Four latch arms hold the door of each wafer box, 120,000 a year; each slides 10 mm outward to lock and must draw the door in by up to 2.6 mm on the way. Along the slide from the cam's axis, and in depth from the door's outer face (mm), the cam's 3 mm disc, top 8.1 deep, has a 5.4 slot that stands at 17 when free and 27 when locked, round a hub that sweeps 10.5; guides 24.6 apart run from 46 to 126, between seats 3.9 and 7.9 deep, and the door's rim ends at 153 with a notch 39 wide. Beyond it the frame's wall begins at 154.3, with a window 41 wide, 4.2 to 9.7 deep and free to 165, whose outer edge presses inward with up to 80 N; the cam is PBT, guides and frame polycarbonate, at −20 to 60 °C without grease.

One 10 mm stroke has to lock the door and pull it in. The arm is injection moulded in acetal, which slides dry on PBT and polycarbonate. It is a flat bar, 24 × 3.6, with 0.3 of play a side in its guides and a 5 mm pin for the cam's slot.

The tip is 38 wide and ends 136 from the pin: at 163 when locked, and at 153 when free, inside the frame's wall. Its outer side falls by 2.6 over the last 6.5, a 22° wedge that draws the door in. At the end of the stroke the wall's edge lies on the flat behind the wedge, 2.2 past its start, so a pull on the door cannot push the arm back.

Locked, the tip sees at most 80 × 3.4 / (38 × 3.6² / 6) = 3.3 MPa. At friction 0.3 the climb takes 80 × (tan 38.5° + 0.3) = 88 N, which bends the pin with 88 × 1.8 / (π × 5³ / 32) = 13 MPa.

The model, in FreeCAD:

```python
"""Latch arm. Drawn about its follower pin, with y outward along the slide.
z = 0 is the arm's inner face, 7.8 below the door's outer face, and z points out of the door."""

import math

import FreeCAD as App
import Part
from FreeCAD import Vector

DRAFT = 0.6
DOOR_H = 307
ARM_Z, ARM_T, ARM_W, TIP_W, TIP_OUT, WEDGE = -7.8, 3.6, 24, 38, 9.5, (6.5, 2.6)
CAM_Z = -11.1
FOLLOWER_D = 5
THROW = 27


def both(half):
    """The right half of an outline, and its mirror image."""
    return half + [(-x, y, r) for x, y, r in reversed(half)]


end = DOOR_H / 2 + TIP_OUT - THROW

# Arm: (x, y, corner radius)
half = [(5, -4.5, 3), (ARM_W / 2, 8, 5), (ARM_W / 2, end - 21, 3), (TIP_W / 2, end - 17, 2), (TIP_W / 2, end, 1)]
points = both(half)
corners = [Vector(x, y, 0) for x, y, r in points]
arm = Part.Face(Part.makePolygon(corners + corners[:1])).extrude(Vector(0, 0, ARM_T))
for x, y, r in points:
    upright = [e for e in arm.Edges if all(math.hypot(v.X - x, v.Y - y) < 1e-5 for v in e.Vertexes)]
    arm = arm.makeFillet(r, upright)

# Wedge off the top of the tip
corners = [
    Vector(-TIP_W, end - WEDGE[0], ARM_T),
    Vector(-TIP_W, end, ARM_T - WEDGE[1]),
    Vector(-TIP_W, end, ARM_T),
]
wedge = Part.Face(Part.makePolygon(corners + corners[:1])).extrude(Vector(2 * TIP_W, 0, 0))
arm = arm.cut(wedge)

# Follower pin, narrower towards its free end
length = ARM_Z - CAM_Z
tip_r = FOLLOWER_D / 2 - length * math.tan(math.radians(DRAFT))
pin = Part.makeCone(FOLLOWER_D / 2, tip_r, length, Vector(0, 0, 0), Vector(0, 0, -1))

result = arm.fuse(pin).removeSplitter()
Part.show(result)
```
